- Job: a part in a wiper motor that holds the shaft's ball bearing in its seat, carries the plastic brush holder and earths the case.
- Datum: the shaft's axis.
- Bearing: 12 x 24 x 6, flush with the case's ledge. Only its outer ring may be touched, from 21 mm diameter outward. A circlip 18 mm across turns inside that.
- Case: a round recess, 48 mm across, with two M3 screws at radius 21.3, at 30° and 210°.
- Brush holder: lies on top, with two 3 mm plastic pegs at radius 18.5, at 120° and 300°.
- Three motor leads come up through a 7 mm hole in the case at radius 19.5, at 0°.
- Running thrust goes into the case. When wind throws the blade ahead, the bearing pushes on this part; take 210 N.
- An earth strap is soldered on.
- 200,000 a year.

It has to clamp, conduct and take solder, so it is steel: a flat S355 blank, 2 mm thick, zinc-plated.

The 21 mm bore lets the plate press on the bearing's outer ring alone and clears the circlip by 1.5 mm all round. At 47.6 mm across, the plate drops into its recess with 0.2 mm to spare all round.

The weakest section runs through the two peg holes, square to the line of the screws. Each screw takes 105 N, which gives about 1.5 N m there, or 110 MPa. That is a third of the yield.

The screws and the leads get notches open to the edge, cut with the outline in one blow. The screw notches are 3.4 mm wide. The one for the leads is 8 mm, a little wider than the case's hole, so the wires don't rub on a steel edge.

The peg holes are 3.1 mm. They are pierced with the bore at one station, which keeps the three in line.

The part in FreeCAD (millimetres):

```python
"""Brush carrier."""

import math

import FreeCAD as App
import Part
from FreeCAD import Vector

BEARING_LAND = 21  # shoulder and plate touch the outer ring only, from this diameter
WIRE_HOLE_R, WIRE_HOLE_D = 19.5, 7
CARRIER_T, CARRIER_R = 2, 23.8
BOARD_SCREWS, BOARD_SCREW_R, HOLDER_SCREW = (30, 210), 21.3, 3  # the screws pass outside the armature's core
BOARD_PEGS = (120, 300)
BOARD_PEG_D = 3
CUP_R = 18.5


def polar(r, angle):
    return r * math.cos(math.radians(angle)), r * math.sin(math.radians(angle))


BOARD_PEG_PLACES = [polar(CUP_R, angle) for angle in BOARD_PEGS]


def carrier_notches():
    """Width, radius and angle of the notches for the two screws and for the leads."""
    return [*[(HOLDER_SCREW + 0.4, BOARD_SCREW_R, angle) for angle in BOARD_SCREWS], (WIRE_HOLE_D + 1, WIRE_HOLE_R, 0)]


carrier = Part.makeCylinder(CARRIER_R, CARRIER_T)
carrier = carrier.cut(Part.makeCylinder(BEARING_LAND / 2, CARRIER_T))
for x, y in BOARD_PEG_PLACES:
    carrier = carrier.cut(Part.makeCylinder(BOARD_PEG_D / 2 + 0.05, CARRIER_T, Vector(x, y, 0)))
for wide, r, angle in carrier_notches():
    outside = CARRIER_R + wide
    left, right = Vector(r, wide / 2, 0), Vector(r, -wide / 2, 0)
    end = Part.Arc(left, Vector(r - wide / 2, 0, 0), right).toShape()
    sides = Part.makePolygon([right, Vector(outside, -wide / 2, 0), Vector(outside, wide / 2, 0), left])
    notch = Part.Face(Part.Wire([end, *sides.Edges])).extrude(Vector(0, 0, CARRIER_T))
    notch.rotate(Vector(0, 0, 0), Vector(0, 0, 1), angle)
    carrier = carrier.cut(notch)

result = carrier
Part.show(result)
```
